Buyers of a small outdoor robot mount their equipment, up to 5 kg near the middle, on this top plate. It rests on two ledges, 78 to 100 mm to each side of the centre line, with M4 nuts at ±70 mm along and ±90 mm across. It must be at least 280 mm wide in every direction, and end before the emergency stop's head, which begins 181 mm behind the centre. At least ten sensor brackets have to face outward all round; each uses three 3 mm holes at 8.5 mm pitch between two 4 mm holes 50 mm apart. A payload cable comes up near the middle. The robot turns on the spot, so corners that stick out would catch on things.

Sensors that look in all directions, and a robot that spins, both suit a round plate. Mine is 360 mm across, which ends 1 mm before the stop's head, with two flats 320 mm apart at the sides. Twelve bracket rows follow the edge, each turned to face outward.

It is 2 mm 5052 aluminium, laser-cut and anodised. Between the ledges it spans 156 mm. Counting only a strip 110 mm wide beside the cable hole, 50 N in the middle bends it by 0.8 mm; at 1.5 mm thickness that would be 1.8 mm.

The central 30 mm hole passes the payload's cable. Two 7 mm holes and eight countersunk M3 holes give buyers further places for wires and equipment.  Four plain 4.5 mm holes take the deck's own screws.

CAD program (CadQuery, mm):

```python
"""Deck."""

import math

import cadquery as cq

THICK = 2
M3_CLEAR, M4_CLEAR = 3.4, 4.5
UPPER_SCREW_Y = 90
DECK_D, DECK_FLATS, DECK_HOLE = 360, 320, 30
DECK_SCREW_X = 70
DECK_CABLE_D, DECK_CABLE_AT = 7, (83, 59)  # x, y to each side
DECK_SINK, DECK_SUNK_AT = 5.6, [(60, 103), (-60, 103), (-22.5, 8.5), (-97.5, 8.5)]  # 90 degree seats for M3 screws; x, y to each side
SENSOR_ROWS = [(171, 0, 0), (156.5, 66, 26), (115, 120, 49), (0, 143, 90)]  # a quarter of the deck: x, y, facing
SENSOR_INNER_D, SENSOR_INNER_PITCH, SENSOR_OUTER_D, SENSOR_OUTER_PITCH = 3, 8.5, 4, 50


def deck_sunk_places():
    return [(x, side * y) for x, y in DECK_SUNK_AT for side in (-1, 1)]


def sensor_rows():
    """The rows of bracket holes all round the deck's edge."""
    rows = {(sx * x, sy * y): sx * sy * facing for x, y, facing in SENSOR_ROWS for sx in (1, -1) for sy in (1, -1)}
    return [(x, y, math.radians(facing)) for (x, y), facing in rows.items()]


def sensor_places(offsets):
    """The holes at these offsets along every row."""
    return [(x - d * math.sin(a), y + d * math.cos(a)) for x, y, a in sensor_rows() for d in offsets]


deck = (
    cq.Workplane("XY")
    .circle(DECK_D / 2)
    .extrude(THICK)
    .intersect(cq.Workplane("XY").box(2 * DECK_D, DECK_FLATS, 2 * THICK))
    .faces(">Z")
    .workplane(origin=(0, 0, 0))
    .pushPoints([(0, 0)])
    .hole(DECK_HOLE)
    .rarray(2 * DECK_SCREW_X, 2 * UPPER_SCREW_Y, 2, 2)
    .hole(M4_CLEAR)
    .pushPoints([(DECK_CABLE_AT[0], side * DECK_CABLE_AT[1]) for side in (-1, 1)])
    .hole(DECK_CABLE_D)
    .pushPoints(sensor_places((-SENSOR_INNER_PITCH, 0, SENSOR_INNER_PITCH)))
    .hole(SENSOR_INNER_D)
    .pushPoints(sensor_places((-SENSOR_OUTER_PITCH / 2, SENSOR_OUTER_PITCH / 2)))
    .hole(SENSOR_OUTER_D)
    .pushPoints(deck_sunk_places())
    .cskHole(M3_CLEAR, DECK_SINK, 90)
)

result = deck
```
